One worm closes both arms of a toy robot and must hold them shut with the motor off. 60,000 a year.

Datum: the worm's middle, on its shaft. The shaft is a cross, 7.8 mm over the tips with 2.2 mm webs, and a child slides the worm onto it. At the reference position the webs stand at 45° to the line from the shaft to either arm pivot, and toward one pivot a thread groove must lie at the middle. The arm gears are ABS with 40 teeth of module 1 and upright teeth. Their pivots stand 30 mm to each side. The ratio is 40:1, right-hand. Thrust goes into two saddles whose faces are at ±10.15 mm; round the shaft one is open to 8.1 and the other to 8.8 mm diameter.

The shaft brings up to 0.08 N m at 40 rpm, dry, which makes about 22 N of thrust.

40:1 on 40 teeth asks for one start. The centre distance of 30 mm less the gear's 20 mm radius leaves a pitch diameter of 20 mm. The lead angle is then 2.9°, and even a friction of 0.06 locks it.

Acetal slides on the ABS teeth without grease. A solid piece 22 mm across would sink and cool slowly, so both ends are cored. A shell about 1.5 mm thick under the thread hangs on a 1.6 mm web, with a 10.4 mm hub inside. The hub stands 0.5 mm proud at each end, so the hub, not the thread, runs on the saddles, with 0.3 mm of play in all.

Contact stays within 2.8 mm of the middle. The thread can therefore run out in a chamfer at each end, without a thin edge. The cross hole, turned by 45°, is tightest in the middle, where two slides meet.

The model, in build123d:

```python
"""Worm."""

from math import pi, radians, tan
from build123d import *

SOCKET_BOSS_D = 10.4
CROSS_D, CROSS_WEB = 7.8, 2.2  # cross axle, over its tips and across a web
MODULE = 1
PRESSURE_ANGLE = 20
DRAFT = 0.6
SIDES = (1, -1)  # the worm's two ends, along z
CROSS_TURN = 45  # how the cross shaft stands
WORM_D, WORM_L = 20, 20  # pitch diameter, length
ADD, CUT = Mode.ADD, Mode.SUBTRACT


def lean(height, draft=DRAFT):
    """How far a drafted wall leans over that height."""
    return abs(height) * tan(radians(draft))


def drafted(outline, z0, z1, draft):
    solids = [Solid.extrude(face.moved(Pos(0, 0, z0)), (0, 0, z1 - z0)) for face in outline.faces()]
    foot = Plane((0, 0, z0), z_dir=(0, 0, z1 - z0))
    return [solid.draft([f for f in solid.faces() if abs(f.normal_at().Z) < 0.5], foot, draft) for solid in solids] if draft else solids


class Drafted(BasePartObject):
    """A plan outline extruded from z0 up or down to z1, narrowing by the draft."""

    def __init__(self, outline, z0, z1, mode=ADD, draft=DRAFT):
        super().__init__(Part(drafted(outline, z0, z1, draft)), mode=mode)


class Boss(BasePartObject):
    """A round boss or core from z0 to z1, narrowing by the draft to d at its tip."""

    def __init__(self, d, z0, z1, mode=ADD, draft=DRAFT):
        foot, h = Plane((0, 0, z0), x_dir=(1, 0, 0), z_dir=(0, 0, z1 - z0)), abs(z1 - z0)
        super().__init__(Solid.make_cone(d / 2 + h * tan(radians(draft)), d / 2, h, foot) if draft else Solid.make_cylinder(d / 2, h, foot), mode=mode)


def cross(play=0, turns=(0, 90)):
    """Section of the building system's cross axle, or with play its hole."""
    with BuildSketch() as section:
        for turn in turns:
            Rectangle(CROSS_D + 2, CROSS_WEB + play, rotation=turn)
        Circle((CROSS_D + play) / 2, mode=Mode.INTERSECT)
    return section.sketch


def worm_groove(module, pitch_d, backlash):
    """One turn of a right-hand worm's groove, whose middle passes through +x at z = 0."""
    lead, slope = pi * module, tan(radians(PRESSURE_ANGLE))
    half = lambda depth: lead / 4 + backlash / 2 + depth * slope
    corners = [(-pitch_d / 2 - depth, 0, -lead / 2 + way * half(depth)) for depth, way in ((-1.25 * module, -1), (1.2 * module, -1), (1.2 * module, 1), (-1.25 * module, 1))]
    path = Edge.make_helix(lead, lead, pitch_d / 2, center=(0, 0, -lead / 2)).rotate(Axis.Z, 180)
    return Solid.sweep(Face(Wire.make_polygon(corners)), Wire([path]), is_frenet=True)


def cut_worm(module, pitch_d, length, backlash):
    """A single-start worm along z, centred on the origin."""
    lead, groove = pi * module, worm_groove(module, pitch_d, backlash)
    turns = int(length / 2 / lead + 1.5)
    worm = Solid.make_cylinder(pitch_d / 2 + module, 2 * (turns + 2) * lead, Plane.XY.offset(-(turns + 2) * lead)).rotate(Axis.Z, 90)
    for k in range(-turns, turns + 1):
        worm = worm.cut(groove.moved(Pos(0, 0, k * lead)))
    return worm.intersect(Solid.make_box(2 * pitch_d, 2 * pitch_d, length, Plane((-pitch_d, -pitch_d, -length / 2)))).solid()


with BuildPart() as part:
    add(cut_worm(MODULE, WORM_D, WORM_L - 1, 0.2))
    with BuildSketch(Plane.YZ):  # the thread runs out in a chamfer at each end
        root, end = WORM_D / 2 - 1.25 * MODULE - 0.1, (WORM_L - 1) / 2
        Polygon((root, end), (root + 3, end - 3), (root + 3, end), align=None)
        mirror(about=Plane.XZ)
    revolve(axis=Axis.Z, mode=CUT)
    for side in SIDES:
        Boss(WORM_D - 5.6, side * (WORM_L - 1) / 2, side * 0.8, CUT)
        Boss(SOCKET_BOSS_D, side * 0.8, side * WORM_L / 2)
    for side in SIDES:
        Drafted(cross(0.08 + 2 * lean(WORM_L / 2)).rotate(Axis.Z, CROSS_TURN), side * WORM_L / 2, 0, CUT)

result = part.part
```
